A bag gripper lifts sacks on two rows of fingers that slide in between conveyor rollers. Design one finger.

- It stands square on the face of an aluminium rail 20 mm thick, in a 12 mm reamed hole. An M6 screw with a large washer reaches it from the rail's other face, and it must be replaceable from there.
- It must support the bag to at least 180 mm from the rail. The fingers of the opposite row come toward it, so stay under 240 mm.
- Roller gaps are 22 mm wide, and the finger may enter up to 3 mm off centre.
- The tip slides under paper and woven sacks and must not pierce them.
- Load: 344 N at mid-length, when only half the fingers carry in a fast swing.
- Dusty, sometimes damp with fertiliser.
- 4,800 a year.

The finger has to be slim and still survive a fast swing, so I turn it from heat-treated 42CrMo4 bar and zinc plate it.

The body is 14 mm across, which leaves 4 mm each side in the roller gap, and 210 mm long. The last 14 mm taper to an 8 mm blunt end with a broken edge, which finds its way under a sack without piercing it.

A shank of 11.96 mm fits the reamed hole, and the shoulder seats on the rail. The shank is 19.5 mm long, half a millimetre short of the rail's thickness, so the screw and washer always pull the shoulder tight.

The shank is the weakest section: 344 N × 105 mm = 36 N·m gives about 215 MPa at the shoulder, which the M6 thread doesn't reach. The heat-treated steel yields well above 600 MPa.

The part in CadQuery (millimetres):

```python
"""Tine."""

import math
import cadquery as cq

PITCH = 1
SLIP = 0.04
TINE = (14, 210, 12, 19.5)
TINE_THREAD = (6, 12)

spigot = (TINE[2] - SLIP) / 2
slant = math.hypot(TINE[0] / 2 - 4, 14)

# A half section whose corners are broken.
TINE_SECTION = [
    (0, -TINE[3]),
    (spigot - 0.6, -TINE[3]),
    (spigot, -TINE[3] + 0.6),
    (spigot, 0),
    (TINE[0] / 2, 0),
    (TINE[0] / 2, TINE[1] - 14),
    (4 + (TINE[0] / 2 - 4) / slant, TINE[1] - 14 / slant),
    (4 - 1, TINE[1]),
    (0, TINE[1]),
]

# END THREAD: tap (blind, drilled three pitches deeper)
d, depth = TINE_THREAD

result = (
    cq.Workplane("XZ")
    .polyline(TINE_SECTION)
    .close()
    .revolve(360, (0, 0, 0), (0, 1, 0))
    .faces("<Z")
    .workplane(origin=(0, 0, -TINE[3]))
    .cboreHole(d - PITCH, d, depth, depth + 3 * PITCH)
)
```
